Behind the dome of an underwater vehicle, a disc closes the front of the electronics tray and carries the camera's tilt unit. Positions are mm across (port positive)/up from the hull's axis.
- Hull bore 100; strips of nylon edging 0.7 thick sit on the rim and slide in it.
- The tray, 3 thick, plugs in with two tabs 8 wide at ±41, from height 0 to 3.
- Four M3 screws into tie rods at ±43/±15.7.
- Tilt unit on the front face: two 2.2 mm screws from behind at -8/-13 and 16/-13.
- Leads for camera and servo pass through above the tray.
- The vehicle is stern-heavy: this part should weigh at least 115 g.
- It must not show as a reflection in the dome.
- The edging fits a rim 3 mm thick. 500 a year.

Usually one saves weight in such a disc; here the vehicle wants it at the bow. In 3 mm stainless steel the shape weighs about 128 g, where aluminium would give only 43. So the disc does the work of a separate trim weight. It is laser-cut, and the two small holes for the tilt unit are drilled.

With 98 mm outside and 0.7 mm of edging, it runs 0.3 mm clear of the bore. The tray's slots are 8.4 x 3.4 mm, 0.4 larger than the tabs.

Above height 7 I open the disc up to a rim 8 mm wide. The leads pass there, and below it the plate stays whole for the tilt unit's screws and for its weight. The tie rods' 3.4 mm holes leave 1.5 mm to the edge. Matt black paint keeps the steel from showing in the dome.

The model, in CadQuery:

```python
"""Front disc."""

from math import cos, radians, sin, sqrt
import cadquery as cq

CLEAR = {2: 2.4, 2.5: 2.7, 3: 3.4, 4: 4.5, 6: 6.6}
TAPPING_CLEAR = 2.5
DISC_D = 98
DISC_T = 3
TRAY_T = 3
TAB_X = 41
TAB_W = 8
TAB_PLAY = 0.4
ROD_R = 45.8
ROD_ANGLE = 20
DISC_RIM, DISC_SILL = 8, 7
MOUNT_SCREW_X = (-8, 16)
MOUNT_SCREW_Z = -13
SIDES = (1, -1)


def polar(radius, angle):
    return radius * cos(radians(angle)), radius * sin(radians(angle))


ROD_ANGLES = [pole + side * ROD_ANGLE for pole in (0, 180) for side in SIDES]
ROD_HOLES = [polar(ROD_R, angle) for angle in ROD_ANGLES]
MOUNT_PATTERN = [(x, MOUNT_SCREW_Z) for x in MOUNT_SCREW_X]

# The front disc is open above the tray.
window_r = DISC_D / 2 - DISC_RIM
window_x = sqrt(window_r**2 - DISC_SILL**2)
window = (
    cq.Workplane("XY")
    .moveTo(-window_x, DISC_SILL)
    .threePointArc((0, window_r), (window_x, DISC_SILL))
    .close()
    .extrude(DISC_T)
    .edges("|Z")
    .fillet(2)
)

sheet = (
    cq.Workplane("XY")
    .circle(DISC_D / 2)
    .pushPoints([(-TAB_X, TRAY_T / 2), (TAB_X, TRAY_T / 2)])
    .rect(TAB_W + TAB_PLAY, TRAY_T + TAB_PLAY)
    .pushPoints(ROD_HOLES)
    .circle(CLEAR[3] / 2)
    .pushPoints(MOUNT_PATTERN)
    .circle(TAPPING_CLEAR / 2)
    .extrude(DISC_T)
    .cut(window)
)

result = sheet
```
